A load-holding valve sits on the barrel of a rock breaker's lift cylinder, and this part is its seat. The barrel is 130 mm outside with a 10 mm wall, honed inside and under up to 240 bar. The valve weighs 3.5 kg and is 180 mm long, 70 mm wide and 44 mm high; two M8 × 55 screws pass down through it, 30 mm apart along the barrel. Its pipe ports lie 15 mm above its base, and must come 92 mm from the barrel's axis to meet a straight pipe. Hammering shakes the whole arm. 40 a year are wanted.

Screws can't go into the barrel: its wall is only 10 mm thick, under pressure and honed inside. So a pad is welded on top and takes the threads.

Its thickness follows from the pipe. The barrel's top is 65 mm from its axis and the port 15 mm above the valve's base, so 92 − 65 − 15 leaves 12 mm. That also suits the screws, which stand 11 mm out of the valve.

I make it 130 mm long, so it backs most of the valve's 180 mm against rocking, and 30 mm wide. On the round barrel a 30 mm flat stands off only 1.8 mm at its edges, which a fillet weld closes; a wider pad would leave more to fill. The part is a plain rectangle of S355, which welds to the barrel, laser cut and tapped M8 right through at two places. The piston runs beneath it, and the weld's shrinkage can draw the honed bore in. So the pad is welded in short runs that cool in between, and the bore is gauged afterwards and honed where it is tight.

CAD program (CadQuery, mm):

```python
"""Valve pad. x runs along the barrel; z = 0 is the underside, which lies on the barrel's top, 65 mm from its axis."""

import cadquery as cq

HOLDING_PAD = (130, 30, 12)
HOLDING_SCREWS = 15
THREAD = 8

result = (
    cq.Workplane("XY")
    .box(*HOLDING_PAD, centered=(True, True, False))
    .faces(">Z")
    .workplane()
    .pushPoints([(side * HOLDING_SCREWS, 0) for side in (-1, 1)])
    .hole(THREAD)
)
```
